- Job: hold the nut for one cover screw of a wall-mounted switch box, and stop the cover at the height where its gasket is rightly squeezed.
- Datum: the screw's axis, at the cover's inner face. The cover must come to rest on this part there.
- Box: a vertical steel wall, 1.2 thick, whose inner face is 10.5 mm from the axis. It is flat from 6.6 to 21.8 mm below the datum.
- Nut: M6, with an 8.7 mm shank 0.9 long and a head 11 across and 4 high, pressed in from behind. The screw's tip reaches 7.6 mm below the datum.
- Load: the screw's tightening, and the gasket's push on the cover, allowed at 60 N outward.
- The box is powder coated with this part in place.
- 40,000 a year.

The part has to join a vertical wall to a horizontal stop, so it is an angle, stamped and bent in a progressive die from 1.5 mm DC01. That steel spot-welds to the box and takes the same coating.

The top is 18 mm wide and runs 9 mm beyond the screw's axis. This leaves 4.65 mm round the 8.7 mm hole, three thicknesses, so that pressing in the nut doesn't bulge the edge. The inside bend radius is 1.5 mm and starts 7.5 mm from the axis, 2 mm clear of the nut's head.

The leg reaches 20 mm down. It lies on the flat of the wall for 13.4 mm, which gives room for the welds.

At 60 N, the bending stress beside the leg is 60 x 9 / (18 x 1.5² / 6) = 80 MPa. The free corners are rounded to 3 mm.

CAD program (OpenSCAD, mm):

```openscad
// Corner tab. Carries a cover nut, and stops the cover when the gasket is squeezed by a third.

$fn = 96;
eps = 0.01;

WIDTH = 150;
NECK_INSET = 13;
SCREW_PITCH = [103, 153];
TAB_T = 1.5;
TAB_W = 18;
TAB_LEG = 20;
TAB_NOSE = 9;
TAB_ROUND = 3;
TAB_HOLE = 8.7;
TAB_REACH = WIDTH / 2 - NECK_INSET - SCREW_PITCH[0] / 2;

function arc(c, r, a0, a1, n = $fn / 4) =
    [for (i = [0:n]) c + r * [cos(a0 + (a1 - a0) * i / n), sin(a0 + (a1 - a0) * i / n)]];

// Side view: the plate and its leg, with the bend's two arcs about one centre
module profile() {
    bend = [TAB_REACH - 2 * TAB_T, -2 * TAB_T];
    polygon(concat(
        [[-TAB_NOSE, 0]],
        arc(bend, 2 * TAB_T, 90, 0),
        [[TAB_REACH, -TAB_LEG], [TAB_REACH - TAB_T, -TAB_LEG]],
        arc(bend, TAB_T, 0, 90),
        [[-TAB_NOSE, -TAB_T]]
    ));
}

// Top view: the nose has rounded corners
module outline() {
    hull() {
        for (y = [-1, 1])
            translate([-TAB_NOSE + TAB_ROUND, y * (TAB_W / 2 - TAB_ROUND)])
                circle(TAB_ROUND);
        translate([0, -TAB_W / 2])
            square([TAB_REACH + eps, TAB_W]);
    }
}

module tab() {
    difference() {
        intersection() {
            rotate([90, 0, 0])
                linear_extrude(TAB_W + 2 * eps, center = true)
                    profile();
            translate([0, 0, -TAB_LEG - eps])
                linear_extrude(TAB_LEG + 2 * eps)
                    outline();
        }
        translate([0, 0, -TAB_T - eps])
            cylinder(h = TAB_T + 2 * eps, r = TAB_HOLE / 2);
    }
}

tab();
```
